A robot joint's rotor ends in an M36 × 0.75 thread, and this nut clamps a keyed brake hub and the bearing ring ahead of it onto the shaft. From the hub's rear face, which has a 37.5 mm bore and is 40.95 mm across, the thread runs 3.5 mm to the shaft's end. A fixed circuit board with a 41 mm hole surrounds the nut from 1.5 to 3.1 mm, and the next part, turning at another speed, begins at 4.6 mm. The nut spins at 2,000 rpm, and is tightened from behind before the board is fitted, with a removable threadlocker on its thread to keep it from working loose. 500 are needed a year, for dry indoor use.

The ring of space between thread and board decides this nut. At 40 mm outside it clears the board by 0.5 mm all round and has 2 mm of wall over the thread. A hexagon will not do: even 38 mm across flats is 43.9 mm across corners. So the nut is round, with four slots in its rear face for a pin socket, 3 mm wide and evenly spaced to keep it balanced.

It is 3.5 mm long, the full length of the shaft's thread, which gives about 4 full turns once the shaft's end is chamfered. The slots are 1.2 mm deep and leave 2.3 mm beneath. Clamping face and thread are turned in one chucking, so the face pulls up square.

That matters because it bears on a narrow ring, from just outside the hub's bore to its own edge. 7075-T6 is chosen for strength in so thin a section.

The model, in FreeCAD:

```python
"""Hub nut."""

import FreeCAD as App
import Part
from FreeCAD import Vector


def spaced(count, *firsts):
    """Angles of one or more even patterns."""
    return sorted((first + k * 360 / count) % 360 for first in firsts for k in range(count))


NUT_D = 40
NUT_L = 3.5
NUT_THREAD = 36
NUT_SLOTS, NUT_SLOT_W, NUT_SLOT = spaced(4, 0), 3, 1.2  # for a pin socket
NUT_CHAMFER = 0.2


def notches(inner, angles, width, reach, z, depth):
    """Slots that run outward from an inner radius, cut down from z."""
    slot = Part.makeBox(reach, width, depth, Vector(inner, -width / 2, z - depth))
    return [slot.rotated(Vector(0, 0, 0), Vector(0, 0, 1), a) for a in angles]


nut = Part.makeCylinder(NUT_D / 2, NUT_L)
rims = [e for e in nut.Edges if isinstance(e.Curve, Part.Circle)]
nut = nut.makeChamfer(NUT_CHAMFER, rims)
nut = nut.cut(Part.makeCylinder(NUT_THREAD / 2, NUT_L + 2, Vector(0, 0, -1)))
nut = nut.cut(notches(NUT_THREAD / 2 - NUT_SLOT_W, NUT_SLOTS, NUT_SLOT_W, 9, NUT_L, NUT_SLOT))

result = nut
Part.show(result)
```
